Sacks are steered over a roller bed by two side guides, and each guide hangs on two horizontal M16 studs. Fitters set the guides in or out for the sack's width with a nut on each side of a post. That post is your part: four per machine, 240 a year.

It stands on a steel beam 80 mm wide and carries a 40 mm square rail tube, whose underside is 190 mm above the beam. The rail bears the stand of a drum that presses the sacks flat, and the drum pushes it upward. The stud's axis is 150 above the beam, square to the rail. A sack leaning on a guide pushes each stud with about 250 N along its axis. The nuts get tightened hard and often, by people without a torque wrench. Beam and rail are mild steel.

The push is small: 250 N at 150 mm is 38 Nm, under 4 MPa at the foot of a 40 mm square. Each kN with which the drum lifts the rail adds about 1 MPa beside the stud's hole, even if one post takes it all. What decides the part is the pair of M16 nuts. In a hollow post they would draw the walls together, and the guide would work loose. So this post is solid.

It is sawn from 40 mm square S235 bar, 190 mm long. 40 matches the rail above, and its flat faces take a 24 mm nut whole. At 190 mm long it weighs only 2.3 kg, so solid bar does no harm.

One 17 mm hole goes through, 150 above the foot, drilled in a jig so that the two studs of a guide line up. The millimetre of play lets a stud that was welded slightly off still slide in.

The model, in build123d:

```python
"""Stud post."""

from build123d import *

TABLE_TOP = 1840
GUARD_Z = 2030
STUD_Z = 1990
CUT = Mode.SUBTRACT


def across(axis, a, b):
    return {"X": Plane.YZ.offset(min(a, b)), "Y": Plane.XZ.offset(-max(a, b)), "Z": Plane.XY.offset(min(a, b))}[axis]


def block(x0, x1, y0, y1, z0, z1, mode=Mode.ADD):
    with Locations((min(x0, x1), min(y0, y1), min(z0, z1))):
        Box(abs(x1 - x0), abs(y1 - y0), abs(z1 - z0), align=Align.MIN, mode=mode)


def rounds(axis, d, a, b, *centres, mode=Mode.ADD):
    with BuildSketch(across(axis, a, b)) as section:
        with Locations(*(centres or [(0, 0)])):
            Circle(d / 2)
    extrude(section.sketch, abs(b - a), mode=mode)


def holes(axis, d, a, b, *centres):
    rounds(axis, d, a, b, *centres, mode=CUT)


with BuildPart() as p:
    block(-20, 20, -20, 20, 0, GUARD_Z - TABLE_TOP)
    holes("Y", 17, -20, 20, (0, STUD_Z - TABLE_TOP))

result = p.part
```
